Please design the bottom plate of a transport robot's frame, 2,000 a year. Datum: robot's centre on the floor, x across, y rearward. Underside at z 25, over 20 mm steps.

Skirt: inner faces x ±240 and y ±380; M4 screws at z 40, at (±40, ±380) and (±240, ±222).
M4 screws from below into the plate: bumpers (±20, ±364), (±222, ±226); strap (0, 130).
Units with M4 threads in their feet: (±152, 74), (±80, 74), (±24, 75), (−28, 248/288), (22, 240/272/302/334), (−24, 314/346), (0, −342/−242).
Board standoffs, 4.2 mm: (±50, −151/−61). Pivot supports, M6 from below: (±220, −198/−146). Access, 30 mm: (±50, 70).

Casters sweep 68 mm round (±137, ±296). Wheels and rockers dip through beyond x ±175, |y| under 65. Wheel drives beyond x ±100, |y| under 45, must be reachable from below.

Nearly everything here is an outline and a hole pattern, so I cut it by laser from 3 mm S235, which also welds to the frame's walls. The skirt needs eight screw points 15 mm above the underside. Instead of separate brackets, 18 mm wide tabs fold up from the edge, with their outer faces on the skirt's inner faces.

Three millimetres is too little for a good M4 thread. The tabs, bumper points and strap point therefore get 5.4 mm holes for clinch nuts, 17 in all. The units bring their own threads, so theirs are plain 4.5 mm holes.

Fore and aft the plate narrows to 128 mm, which leaves 5 mm to the casters' sweep at the sides; the shoulders at y ±225 leave 3 mm, the smallest gap. At the wheels it steps in to x ±172, and under the drives to x ±92. Left and right, front and rear outlines are the same.

The model, in CadQuery:

```python
"""Floor plate."""

import cadquery as cq

HALF_W = 243
HALF_L = 383
WALL = 3
EAR_W = 16
EAR_END = (20, -364)
EAR_SIDE = (222, -226)
LOW_SCREW_Z, LOW_END_X, LOW_SIDE_Y = 40, 40, 222  # behind the bumpers
FLOOR_Z = 25
FLOOR_T = 3
RIB_X = 56
WALL_Y = 216
CHEEK_X = 203
CHEEK_BOLTS = [(220, y) for y in (-198, -146)]
TAB_W = 18
GUIDES = [(side * 50, 70) for side in (1, -1)]
SAFETY_Y = -292
SAFETY_L = 120
POWER_Y, POWER_W, POWER_L = -106, 110, 100
SIDES = (1, -1)
CLEAR = {3: 3.4, 4: 4.5, 5: 5.5, 6: 6.6, 8: 9}
CLINCH = {4: (5.4, 7.9, 2), 8: (10.5, 12.7, 5.5)}  # self-clinching nuts: hole, body, height


def grid(x, y):
    """The four points (+-x, +-y)."""
    return [(sx * x, sy * y) for sx in SIDES for sy in SIDES]


def tab(root, out, width, t, height):
    """A tab that leaves a plate's edge at root and turns up; inside radius t."""
    return (
        cq.Workplane(cq.Plane(origin=root, xDir=out, normal=(out[1], -out[0], 0)))
        .moveTo(-3, 0)
        .lineTo(0, 0)
        .tangentArcPoint((2 * t, 2 * t), relative=False)
        .lineTo(2 * t, height)
        .lineTo(t, height)
        .lineTo(t, 2 * t)
        .tangentArcPoint((0, t), relative=False)
        .lineTo(-3, t)
        .close()
        .extrude(width / 2, both=True)
    )


def both_sides(points):
    return [(side * x, y) for side in SIDES for x, y in points]


def on_floor(places, points):
    """Where points of a unit lie in plan, for each place of that unit."""
    return [(x + dx, y + dy) for x, y in places for dx, dy in points]


EAR_SCREWS = both_sides([EAR_END, EAR_SIDE])
DRIVERS_AT = [(side * 116, 74) for side in SIDES]
BUS_AT, FUSE_AT, SAFETY_AT = (0, 75), (-28, 268), (0, SAFETY_Y)
CONTACTORS_AT = [(22, 256), (22, 318), (-24, 330)]  # two in the drive rail, one in the charge rail
SAFETY_HOLES = [(0, side * (SAFETY_L / 2 - 10)) for side in SIDES]
DRIVER_HOLES, BUS_HOLES = (both_sides([(x, 0)]) for x in (36, 24))
FUSE_HOLES, CONTACTOR_HOLES = ([(0, side * y) for side in SIDES] for y in (20, 16))
FLOOR_SCREWS = (
    on_floor(DRIVERS_AT, DRIVER_HOLES)
    + on_floor([BUS_AT], BUS_HOLES)
    + on_floor([FUSE_AT], FUSE_HOLES)
    + on_floor(CONTACTORS_AT, CONTACTOR_HOLES)
    + on_floor([SAFETY_AT], SAFETY_HOLES)
)
EAR_NUTS = [(end * x, end * y) for end in SIDES for x, y in EAR_SCREWS]
POWER_HOLES = grid(POWER_W / 2 - 5, POWER_L / 2 - 5)
STRAP_AT, RAM_WAY_D = (0, 130), 30


def make_floor_plate():
    w, l, nose, wide = HALF_W - WALL - 2 * FLOOR_T - 1, HALF_L - WALL - 2 * FLOOR_T - 1, RIB_X + 8, WALL_Y + 9
    ear = EAR_SIDE[1] - EAR_W / 2
    # x, y and corner radius
    quarter = [
        (nose, -l, 4),
        (nose, -wide, 3),
        (CHEEK_X, -wide, 3),
        (CHEEK_X + 9, ear, 3),
        (w, ear, 2),
        (w, -84, 4),
        (172, -84, 4),
        (172, -48, 4),
        (92, -48, 6),
    ]
    half = [(x, y) for x, y, r in quarter] + [(x, -y) for x, y, r in reversed(quarter)]
    outline = half + [(-x, y) for x, y in reversed(half)]
    part = cq.Workplane("XY", origin=(0, 0, FLOOR_Z)).polyline(outline).close().extrude(FLOOR_T)
    for radius in (2, 3, 4, 6):
        corners = [(x, -y) for x, y, r in quarter if r == radius]
        part = (
            part.edges("|Z")
            .filter(lambda e: any(abs(abs(e.Center().x) - x) < 0.01 and abs(abs(e.Center().y) - y) < 0.01 for x, y in corners))
            .fillet(radius)
        )

    # tabs for the skirt panels
    tab_h = LOW_SCREW_Z - FLOOR_Z + 7
    for side in SIDES:
        for end in SIDES:
            part = part.union(tab((side * LOW_END_X, end * (l + 1), FLOOR_Z), (0, end, 0), TAB_W, FLOOR_T, tab_h))
            part = part.union(tab((side * (w + 1), end * LOW_SIDE_Y, FLOOR_Z), (side, 0, 0), TAB_W, FLOOR_T, tab_h))
    for plane, x, reach in (("XZ", LOW_END_X, HALF_L), ("YZ", LOW_SIDE_Y, HALF_W)):
        part = part.cut(
            cq.Workplane(plane)
            .pushPoints(both_sides([(x, LOW_SCREW_Z)]))
            .circle(CLINCH[4][0] / 2)
            .extrude(reach, both=True)
        )

    for d, points in (
        (CLEAR[4], FLOOR_SCREWS),
        (CLEAR[6], both_sides(CHEEK_BOLTS)),
        (4.2, [(x, POWER_Y + y) for x, y in POWER_HOLES]),
        (CLINCH[4][0], [STRAP_AT, *EAR_NUTS]),
        (RAM_WAY_D, GUIDES),  # the guides' lower bushes are pressed in through these
    ):
        part = part.cut(
            cq.Workplane("XY", origin=(0, 0, FLOOR_Z)).pushPoints(points).circle(d / 2).extrude(FLOOR_T)
        )
    return part


result = make_floor_plate()
```
